The fuselage of a survey drone is made as a left and a right half, which meet along the belly. This part joins them from inside behind the wing.

- y is measured aft from the nose, z up from the floor. The free length lies between two frames, from y = 593 to y = 900.
- The skins are 1.3 mm ABS. The outside of the belly rises from z = 100 at y = 600 over 117 at y = 750 to 144 at y = 900; the half width there is 80, 67 and 53 mm.
- It must line up both edges while the glue sets.
- When the tail skid catches on landing, the seam carries 0.9 N/mm of shear along its length.
- A plywood frame crosses at y = 804 to 807 and will be notched to suit.
- 120 a year; no moulding tools.

The two edges need a common surface to lie on, so the strip copies the inside of the belly, with 0.18 mm left for glue. It is 16 mm wide, nearly 8 mm on each half. At 0.9 N/mm that puts about 0.11 MPa on the glue, so a wider lap would only add weight. One millimetre of thickness is enough, because the skins carry the load and the strip only passes it across.

The belly both narrows and rises over this length, so a flat strip would have to be forced into shape and would pull the halves out of line. I print it solid in ASA, standing on its long edge; 120 a year don't pay for a tool. It is 306.6 mm long, which leaves 0.18 mm at each frame.

CAD program (CadQuery, mm):

```python
"""Rear keel strip."""

import math
import cadquery as cq

LAP = 0.18  # glue between a lap or a deck and the skin
PLY = 3  # frames, decks, ribs and webs
LEAN = 0.03  # draft of a formed half, as a share of its width
HULL = [(0, 0, 158, 158, 2.0), (10, 24, 134, 182, 2.0), (30, 43, 122, 200, 2.2), (60, 60, 112, 218, 2.4), (100, 74, 104, 236, 2.5),
        (160, 85, 97, 253, 2.6), (240, 89, 92, 268, 2.6), (340, 90, 90, 275, 2.5), (460, 88, 91, 275, 2.4), (600, 80, 100, 272, 2.4),
        (750, 67, 117, 266, 2.4), (900, 53, 144, 259, 2.4), (1050, 40, 174, 253, 2.3), (1170, 29, 195, 252, 2.1),
        (1240, 24, 204, 252, 2.0), (1300, 23, 205, 251, 2.0)]
HULL_WALL = 1.3
TAIL_Y = 1282
SEAM_STRIP = (16, 1)
FRAME_Y = {"nose": 46, "main": 430, "wing": 590, "aft": 900, "tail": 1022}
DECK_Z = 200


def row_at(rows, at, scale=lambda v: v):
    """The row at that place, on smooth curves through the rows that never overshoot them."""
    keys, key = [scale(r[0]) for r in rows], scale(at)
    k = min(max(sum(v <= key for v in keys) - 1, 0), len(rows) - 2)
    step, t, out = keys[k + 1] - keys[k], (key - keys[k]) / (keys[k + 1] - keys[k]), []
    for values in list(zip(*rows))[1:]:
        rates = [(b - a) / (v - u) for a, b, u, v in zip(values, values[1:], keys, keys[1:])]
        slopes = [rates[0], *(2 * p * q / (p + q) if p * q > 0 else 0 for p, q in zip(rates, rates[1:])), rates[-1]]
        out.append((1 + 2 * t) * (1 - t) ** 2 * values[k] + t * (1 - t) ** 2 * step * slopes[k]
                   + t * t * (3 - 2 * t) * values[k + 1] + t * t * (t - 1) * step * slopes[k + 1])
    return out


def inside(row, y, wall, signs):
    """A row's sizes, taken in by a wall that is measured square to the surface."""
    slopes = [(b - a) / 0.2 for a, b in zip(row(y - 0.1), row(y + 0.1))]
    return [v + sign * wall * math.hypot(1, slope) for v, slope, sign in zip(row(y), slopes, signs)]


def arch(centre, across, rise, full, lean):
    """Half a section: from centre + across over centre + rise to centre - across."""
    centre, across, rise, points = cq.Vector(centre), cq.Vector(across), cq.Vector(rise), []
    for k in range(13):
        c, s = math.cos(k * math.pi / 12), math.sin(k * math.pi / 12)
        r = (abs(c) ** full + abs(s) ** full) ** (-1 / full)
        points.append(centre + across * (r * c * (1 - lean * r * s)) + rise * (r * s))
    ends = [(rise * way - across * lean) * (math.pi / 12) for way in (1, -1)]
    return cq.Edge.makeSpline(points, tangents=ends, parameters=list(range(13)), scale=False)


def closed(*parts):
    """A closed wire through edges, with straight lines between them."""
    edges = []
    for part, following in zip(parts, parts[1:] + parts[:1]):
        edges += [part, cq.Edge.makeLine(part.endPoint(), following.startPoint())]
    return cq.Wire.assembleEdges(edges)


def hull_row(y, wall=0.0):
    return inside(lambda v: row_at(HULL, v, math.sqrt), y, wall, (-1, 1, -1, 0))


def hull_arch(y, wall=0.0, way=1):
    """One side of the fuselage's section, from top to bottom, or the other way."""
    half, bottom, top, full = hull_row(y, wall)
    return arch((0, y, (top + bottom) / 2), (0, 0, way * (top - bottom) / 2), (half, 0, 0), full, LEAN)


def hull_stations(start, end):
    """Where the sections stand: closer toward the ends."""
    first, last = (math.asin(math.sqrt(y / (1.1 * TAIL_Y))) for y in (start, end))
    count = max(round((last - first) / 0.022), 16)
    return [1.1 * TAIL_Y * math.sin(first + (last - first) * k / count) ** 2 for k in range(count + 1)]


def hull_shell(start, end, outer=0.0, inner=HULL_WALL):
    """A length of the left half of the fuselage's skin, or of a layer between two depths under it."""
    return cq.Solid.makeLoft([closed(hull_arch(y, outer), hull_arch(y, inner, way=-1)) for y in hull_stations(start, end)])


start = FRAME_Y["wing"] + PLY
end = FRAME_Y["aft"]

lower = cq.Workplane("XY", origin=(0, (start + end) / 2, DECK_Z - 60)).box(SEAM_STRIP[0], end - start + 2, 120)

result = (
    cq.Workplane(obj=hull_shell(start + LAP, end - LAP, outer=HULL_WALL + LAP, inner=HULL_WALL + LAP + SEAM_STRIP[1]))
    .intersect(lower)
    .mirror("YZ", union=True)
)
```
